We need a brace that holds an upright iron plate square on its steel foot. The plate carries a casting robot's arms on its front, and they pull its top forward. The static moment is about 110 N m; allow double for hard stops, so 110 N m for each of the two braces.

Datum: the corner where the plate's rear face meets the foot's top, at the brace's mid-plane.
- Plate: one M12 screw comes through, 35 mm up, and reaches 21 mm past the face.
- Foot: two M12 screws come up from below, 47 and 92 mm behind the plate, and reach 23 mm past the face.
- Room: 15 mm to one side, 23 mm to the other, and 149 mm to the rear.

It sits inside a dusty, warm cabinet. We build 600 a year.

The brace works as a short lever. 110 N m at the plate's screw, 35 mm up, is 3.1 kN. Held down by the rear foot screw alone, 92 mm back, the brace pulls on it with 1.2 kN. Both are small for M12, so the threads and a square corner settle the shape, and mild steel is enough.

I cut it from 25 mm plate. That leaves 6.5 mm of metal beside each M12 thread and stays within the 15 mm on the narrow side. The threads are 25 and 27 mm deep, so no screw bottoms. The plate's hole ends about 11 mm short of the nearer foot hole.

The base is 120 mm long, 28 mm beyond the last screw. The front edge is 70 mm high, which puts the plate's screw at its middle. The top slopes down to 35 mm at the rear, where little load is left. Laser cutting gives the outline without tooling, but its edges aren't true enough to seat on: 0.2 mm out of square over the 70 mm front edge would tilt the plate by about 3 mm in a metre. So the base and the front edge are cut 2 mm over size and milled square to each other and to the sides; the three holes are then drilled and tapped in a jig.

The model, in build123d:

```python
"""Gusset. X points to the rear and Y up from the corner of plate and foot; Z = 0 is a side face, so the mid-plane lies at Z = 12.5."""

from functools import cache
from typing import NamedTuple
from build123d import *

PITCH = {3: 0.5, 4: 0.7, 5: 0.8, 6: 1, 8: 1.25, 10: 1.5, 12: 1.75, 16: 2}


class Holes(NamedTuple):
    """Like holes: their mouths, the way into the metal, diameter and depth (of the thread, if tapped), and a counterbore."""

    name: str
    at: list
    way: tuple
    d: float
    depth: float
    tap: bool = False
    through: bool = False
    sink: tuple = (0, 0)
    pitch: float = 0
    drill_to: float = 0

    @property
    def lead(self):
        return self.pitch or PITCH[self.d]

    @property
    def drilled(self):
        """Depth of the full diameter of the drill."""
        return self.drill_to or self.depth + (3 * self.lead if self.tap and not self.through else 0)


PLATE_T = 28
FOOT_T = 30
GUSSET_Z = 65
GUSSET_T = 25
GUSSET_L = 120
GUSSET_H = 70
GUSSET_SCREW_Y = (75, 120)
GUSSET_OUTLINE = [(0, 0), (GUSSET_L, 0), (GUSSET_L, 35), (40, GUSSET_H), (0, GUSSET_H)]
GUSSET_HOLES = [
    Holes("plate", [(0, GUSSET_Z - FOOT_T, GUSSET_T / 2)], (1, 0, 0), 12, 25, tap=True),
    Holes("foot", [(y - PLATE_T, 0, GUSSET_T / 2) for y in GUSSET_SCREW_Y], (0, 1, 0), 12, 27, tap=True),
]


def drill(*sets):
    for holes in sets:
        steps = [holes.sink] * bool(holes.sink[0]) + [(holes.d, holes.depth)]
        if holes.drilled > holes.depth:
            steps.append((holes.d - holes.lead, holes.drilled))
        for d, depth in steps:
            with Locations(*[Location(Plane(p, z_dir=holes.way)) for p in holes.at]):
                Cylinder(d / 2, depth, align=(Align.CENTER, Align.CENTER, Align.MIN), mode=Mode.SUBTRACT)


def polygon(points):
    with BuildSketch() as sketch:
        Polygon(*points, align=None)
    return sketch.sketch


def layer(outline, z0, z1, mode=Mode.ADD, plane=Plane.XY):
    """The outline, extruded from z0 to z1."""
    extrude(plane.offset(z0) * outline, z1 - z0, dir=plane.z_dir, mode=mode)


@cache
def make_gusset():
    with BuildPart() as gusset:
        layer(polygon(GUSSET_OUTLINE), 0, GUSSET_T)
        drill(*GUSSET_HOLES)
    return gusset.part


result = make_gusset()
```
